- Walls in one pole's blades, which stay near live 600 V parts when the switch is off.
- Datum: the middle plane of the blades (x), the front face of an arc chute (y, negative away from it), the moulded deck (z).
- Chute: opening 22 wide and 87 high; the loose steel plates in it are 27.6 wide and must not slide out.
- Blades: pivot at y -42, z 29; they reach 67 from it and swing from level to 60 degrees up, toward the chute. Their clamp bolt spans x -8 to 25.5.
- A 20 mm square bar turns at the pivot and runs through to the next pole.
- A copper foot, 3 high, leaves at the back between x 9 and 30.
- A sill on the deck, 15 high, shuts the gap under the bar on the left: x -16.5 to -11.5, y -56.3 to -27.7. The barrier, as high there, does so on the right.
- A 4.2 mm tapping screw goes into the deck at x -22, y -6.
- Neighbours: barriers at x ±33.5, a fuse support at y -66.2, the cover at z 113.
- Arcs and hot gas; 4,500 a year.

Arcs and 600 V call for a moulding that neither melts nor conducts: BMC, compression-moulded, with 2.5 mm walls and 1 degree of draft. It is a hood, open below, so one core forms the inside and the openings.

It measures 48 x 65.8 mm at the foot, just short of the fuse support, and 96 mm high. The raised blades top out at about z 88, under a roof at 93.5. The rear top corner is sloped off, as the blades never go there.

The opening toward the chute is 20 mm wide: the blades pass, and the rim holds back the 27.6 mm plates. Arches 29.5 mm wide, open at the foot, let the hood drop over the bar; under it, the sill and the barrier keep fingers out. A low doorway, 21.6 x 3.5 mm, clears the copper foot. One tab with a 4.6 mm hole takes the screw.

The part in build123d (millimetres):

```python
"""Line shield. A hood over one pole's blades. It shuts the front of the arc chute, so that the live contact is walled in on every side."""

from math import radians, sin
from build123d import *

COPPER = 3
DRAFT = 1
PIN_DRAFT = 0.6
TAPPING_HOLE = 4.4
CROSSBAR = (128, 104)
BAR_BORE = 27.5
BASE_Z, BASE = 65, 10
DECK = BASE_Z + BASE
CHUTE_Y = CROSSBAR[0] + 42
CHUTE_HEIGHT = 87
CHUTE_WALL = 4
HOOD, HOOD_HEIGHT, HOOD_WALL, HOOD_SCREW = (-15, 33, -65.8, 0), 96, 2.5, (-22, -6)
POST_FOOT = (9, 30)
CUT = Mode.SUBTRACT


def patch(x0, x1, y0, y1, mode=Mode.ADD):
    with Locations(((x0 + x1) / 2, (y0 + y1) / 2)):
        Rectangle(abs(x1 - x0), abs(y1 - y0), mode=mode)


def outline(points, radius, mode=Mode.ADD):
    with BuildSketch() as shape:
        with BuildLine():
            FilletPolyline(*points, radius=radius, close=True)
        make_face()
    add(shape.sketch, mode=mode)


def discs(diameter, *centres, mode=Mode.ADD):
    with Locations(*centres or [(0, 0)]):
        Circle(diameter / 2, mode=mode)


def doorway(middle, width, height, radius=1):
    """An opening in a moulded wall, from its foot up."""
    foot, top = width / 2, width / 2 - height * sin(radians(DRAFT))
    outline([(middle - foot, -radius - 1), (middle + foot, -radius - 1), (middle + top, height), (middle - top, height)], radius)


def hood(inset=0):
    x0, x1, y0, y1 = HOOD
    with BuildPart() as block:
        with BuildSketch():
            patch(x0 + inset, x1 - inset, y0 + inset, y1 - inset)
        extrude(amount=HOOD_HEIGHT - inset, taper=DRAFT)
        chamfer(edges().group_by(Axis.Z)[-1].sort_by(Axis.Y)[0], 38 - inset / 2)
    return block.part


(x0, x1, y0, y1), (left, right) = HOOD, POST_FOOT
with BuildPart() as shield:
    add(hood())
    add(hood(HOOD_WALL), mode=CUT)
    with BuildSketch():
        patch(HOOD_SCREW[0] - 6, x0 + 1, HOOD_SCREW[1] - 7, y1 - 0.5)
    extrude(amount=CHUTE_WALL, taper=DRAFT)
    with BuildSketch(Plane.XY.offset(CHUTE_WALL)):
        discs(TAPPING_HOLE + 0.2, HOOD_SCREW)
    extrude(amount=-CHUTE_WALL, taper=PIN_DRAFT, mode=CUT)
    with BuildSketch(Plane.YZ):
        doorway(CROSSBAR[0] - CHUTE_Y, BAR_BORE + 2, CROSSBAR[1] + BAR_BORE / 2 + 0.5 - DECK, 12)
    extrude(amount=x1, both=True, mode=CUT)
    with BuildSketch(Plane.XZ):  # the blades pass here, and the rim keeps the arc plates in
        doorway(0, 20, CHUTE_HEIGHT + 2)
    extrude(amount=2 * HOOD_WALL, mode=CUT)
    with BuildSketch(Plane.XZ.offset(-y0)):
        doorway((left + right) / 2, right - left + 0.6, COPPER + 0.5, 0.5)
    extrude(amount=-2 * HOOD_WALL, mode=CUT)

result = shield.part
```
